This plate carries all the running gear on one side of a tracked robot, and bolts flat against the box wall. One design must serve left and right; we need 400 a year.

Measure x back from the front edge of the box's lid, 5 mm ahead of the box's front wall, and z up from the ground. The box's floor is at z 57, and the axles' nuts go behind the plate below it; only round the drive, from x 434 to 556, does the wall reach lower, to z 20. Four roller axles, M10, sit at x 190, 250, 340 and 400, z 28.9. The idler's M10 axle is at z 44.8 and adjusts from x 92 to 103; its tensioner needs two M5 threads at x 125, 11 above and below. The drive housing has a 42 mm boss at x 495, z 44.8, and M5 screws on a 49.5 square centred 10 higher. M5 bolts pass at x 150, 295 and 415, z 72. A rail ending at x 460 bolts on at x 32 and 439, z 110 and 130. Cable glands up to 22 across stand at x 32 and 57, z 82.

Reversing can pull the idler back with 520 N, 70 mm out from the wall. Keep 10 mm off the ground.

The idler decides the thickness: 520 N × 70 mm is 36 N m. If only a 50 mm wide strip of plate resists it, 8 mm gives 36,400 / (50 × 8² / 6) = 68 MPa. At 4 mm it would be 273 MPa, right at the yield of 6061-T6. Eight millimetres also gives the tensioner's M5 threads enough length to be tapped straight into the plate.

The part is flat, so I laser-cut the outline and large openings, then drill and tap the screw holes in a jig. All holes go right through, so the same plate turns over for the other side. The idler gets a 10.5 mm wide slot with 11 mm of travel, the housing a 42.4 mm hole, and both glands share one slot 26 mm wide.

The lower edge is at z 16, with sloping ends. Behind x 460 there is no rail to hold, so the top drops from z 140 to 92. Powder coat protects it in the wet.

CAD program (OpenSCAD, mm):

```openscad
// Track plate. Carries one side's axles; left and right are alike. It is drawn lying flat: y is the brief's z, and z is the thickness.

$fn = 96;

CLEAR_5 = 5.5;
CLEAR_10 = 10.5;
FLOOR = 57;
SUMP_HALF = 61;
SUMP_SLOPE = 60;
GLAND_Z = 82;
GLAND_X = 32;
GLAND_D = 16;
SENSOR_GLAND_X = 57;
PROFILE_H = 40;
ROW = 10;
FRAME_Z = 120;
RAIL_END = 460;
RAIL_SCREW_X = [32, 439];
PLATE_T = 8;
PLATE_FRONT = 10;
PLATE_LOW = 16;
PLATE_STEP = 92;
PLATE_BOLT_X = [150, 295, 415];
PLATE_BOLT_Z = 72;
T10_PITCH = 10;
T10_CORD = 0.925;  // pitch line over the wheel
T10_BACK = 2;
WHEEL_TEETH = 24;
ROLLER_TEETH = 14;
WHEEL_R = WHEEL_TEETH * T10_PITCH / (2 * PI) - T10_CORD;
ROLLER_R = ROLLER_TEETH * T10_PITCH / (2 * PI) - T10_CORD;
IDLER_X = 95;
WHEELBASE = 400;
ROLLER_OFFSETS = [-105, -45, 45, 105];
DRIVE_X = IDLER_X + WHEELBASE;
ROLLER_X = [for (offset_x = ROLLER_OFFSETS) IDLER_X + WHEELBASE / 2 + offset_x];
TREAD_BASE = 2;
BLOCK_H = 3.5;
WHEEL_Z = WHEEL_R + T10_BACK + TREAD_BASE + BLOCK_H;
ROLLER_Z = WHEEL_Z - WHEEL_R + ROLLER_R;
IDLER_TRAVEL = [-3, 8];
TENSIONER_X = 125;
TENSIONER_SPAN = 22;
TENSIONER_THREAD = 5;
GEARHEAD_OFFSET = 10;
GEARHEAD_BOLTS = 49.5;
HOUSING_D = 42;
SIDES = [-1, 1];

function grid(width, height, centre = [0, 0]) =
    [for (i = SIDES, j = SIDES) centre + [i * width / 2, j * height / 2]];

// Rounds the inner corners, then the outer ones.
module outline(points, radius) {
    offset(r = radius) offset(delta = -radius)
        offset(r = -radius) offset(delta = radius)
            polygon(points);
}

module holes(points, d) {
    for (at = points)
        translate(at) circle(d = d);
}

module slot(x1, x2, y, d) {
    hull()
        holes([[x1, y], [x2, y]], d);
}

RAIL_SCREWS = [for (x = RAIL_SCREW_X, k = SIDES) [x, FRAME_Z + k * ROW]];
PLATE_BOLTS = [for (x = PLATE_BOLT_X) [x, PLATE_BOLT_Z]];
GEARHEAD_SCREWS = grid(GEARHEAD_BOLTS, GEARHEAD_BOLTS, [DRIVE_X, WHEEL_Z + GEARHEAD_OFFSET]);
TENSIONER_SCREWS = [for (k = SIDES) [TENSIONER_X, WHEEL_Z + k * TENSIONER_SPAN / 2]];

top = FRAME_Z + PROFILE_H / 2;
rear = DRIVE_X + SUMP_HALF;
run = (FLOOR - PLATE_LOW) / tan(SUMP_SLOPE);

linear_extrude(height = PLATE_T)
    difference() {
        outline([[PLATE_FRONT, top], [PLATE_FRONT, FLOOR], [IDLER_X - 25, PLATE_LOW], [rear - run, PLATE_LOW], [rear, FLOOR],
                 [rear, PLATE_STEP], [RAIL_END, PLATE_STEP], [RAIL_END, top]], 5);

        // Rollers, idler and drive
        holes([for (x = ROLLER_X) [x, ROLLER_Z]], CLEAR_10);
        slot(IDLER_X + IDLER_TRAVEL[0], IDLER_X + IDLER_TRAVEL[1], WHEEL_Z, CLEAR_10);
        translate([DRIVE_X, WHEEL_Z]) circle(r = HOUSING_D / 2 + 0.2);

        // Cable glands
        slot(GLAND_X, SENSOR_GLAND_X, GLAND_Z, GLAND_D + 10);

        // Screws
        holes(concat(RAIL_SCREWS, PLATE_BOLTS, GEARHEAD_SCREWS), CLEAR_5);
        holes(TENSIONER_SCREWS, TENSIONER_THREAD);
    }
```
